Goals are counted on a toy table by a slider that runs along a flat strip, and a block at each end of the strip holds it down and stops the slider. Measured from the 9 mm board below and from the block's screw axis, the strip is 13 mm wide, lies 4 to 7.5 mm up, ends 6 mm beyond the axis and has a 6.6 mm hole on it. The slider, 16.5 mm wide and up to 10.5 mm high, must stop 9 mm before the axis. A 2.9 × 16 mm tapping screw comes up through the board. Children may pull the block with 90 N. 200,000 a year.

The block is a hollow ABS cap, 18 mm square and 11.5 mm high, with 2 mm walls. Its front face lies 9 mm from the axis and is slightly wider and taller than the slider, so the slider meets it squarely.

A 6 mm post inside passes through the hole in the strip and takes the screw from below, so no screw shows. The screw enters 7 mm, and the 2.3 mm pilot hole is 9 mm deep. A 90 N pull spreads over π × 2.9 × 7 = 64 mm² of thread, about 1.4 MPa.

A notch in the front wall, 13.6 mm wide and 7.7 mm high, straddles the strip. Its upper edge keeps the strip down with 0.2 mm of play, and its sides keep the block from turning on its single screw.

The top is crowned by 1.5 mm with 0.8 mm edge radii, for fingers. Room, notch and post all draw downward, so the mould needs no slides.

The part in FreeCAD (millimetres):

```python
"""Score block. Its post passes through the strip, and is screwed down on the top board."""

import math

import FreeCAD as App
import Part
from FreeCAD import Vector

SLIP = 0.2
PLAY = 0.3
DRAFT = 1
PLASTIC_PILOT = 2.3
BLOCK_W = 18
BLOCK_H = 11.5
CROWN = 1.5
EDGE_R = 0.8
STRIP_W = 13
STRIP_TOP = 7.5
BLOCK_WALL = 2
POST_D = 6
POST_DEPTH = 9


def drafted(diameter, start, end, angle):
    """A round pin along z that has this diameter at start, and narrows toward end."""
    height = end - start
    radius = diameter / 2
    return Part.makeCone(
        radius,
        radius - height * math.tan(math.radians(angle)),
        height,
        Vector(0, 0, start),
    )


def wedge(width, height, start, end):
    """A bar along y, from start to end, with drafted sides."""
    bottom = width / 2
    top = bottom - height * math.tan(math.radians(DRAFT))
    outline = Part.makePolygon([
        Vector(-bottom, start, 0),
        Vector(bottom, start, 0),
        Vector(top, start, height),
        Vector(-top, start, height),
        Vector(-bottom, start, 0),
    ])
    return Part.Face(outline).extrude(Vector(0, end - start, 0))


def crowned(width, length, base, top):
    """A drafted block with an arched top."""
    radius = (width ** 2 / 4 + CROWN ** 2) / (2 * CROWN)
    corner_r = 1.5 * EDGE_R
    height = top - base + CROWN
    x = width / 2 - corner_r
    y = length / 2 - corner_r

    along = wedge(width, height, -y, y)
    across = wedge(length, height, -x, x)
    across.rotate(Vector(0, 0, 0), Vector(0, 0, 1), 90)

    # Each corner is a quarter of an upright cone
    corners = []
    for cx, cy, turn in [(x, y, 0), (-x, y, 90), (-x, -y, 180), (x, -y, 270)]:
        corner = Part.makeCone(
            corner_r,
            corner_r - height * math.tan(math.radians(DRAFT)),
            height,
            Vector(0, 0, 0),
            Vector(0, 0, 1),
            90,
        )
        corner.rotate(Vector(0, 0, 0), Vector(0, 0, 1), turn)
        corner.translate(Vector(cx, cy, 0))
        corners.append(corner)

    block = along.multiFuse([across] + corners).removeSplitter()
    block.translate(Vector(0, 0, base))

    arch = Part.makeCylinder(radius, 2 * length, Vector(0, 0, -length))
    arch.rotate(Vector(0, 0, 0), Vector(1, 0, 0), 90)
    arch.translate(Vector(0, 0, top - radius))
    return block.common(arch)


def block_room():
    """The hollow of a score block, with the notch for the strip toward -y."""
    inner = BLOCK_W - 2 * BLOCK_WALL
    height = STRIP_TOP + SLIP
    notch = wedge(STRIP_W + 2 * PLAY, height, -BLOCK_W, 0)
    return crowned(inner, inner, 0, BLOCK_H - BLOCK_WALL).fuse(notch).removeSplitter()


block = crowned(BLOCK_W, BLOCK_W, 0, BLOCK_H)
crown = max(block.Faces, key=lambda face: face.CenterOfMass.z)
result = (
    block.makeFillet(EDGE_R, crown.Edges)
    .cut(block_room())
    .fuse(drafted(POST_D, 0, BLOCK_H - BLOCK_WALL / 2, -DRAFT / 2))
    .cut(drafted(PLASTIC_PILOT, 0, POST_DEPTH, DRAFT / 2))
    .removeSplitter()
)
Part.show(result)
```
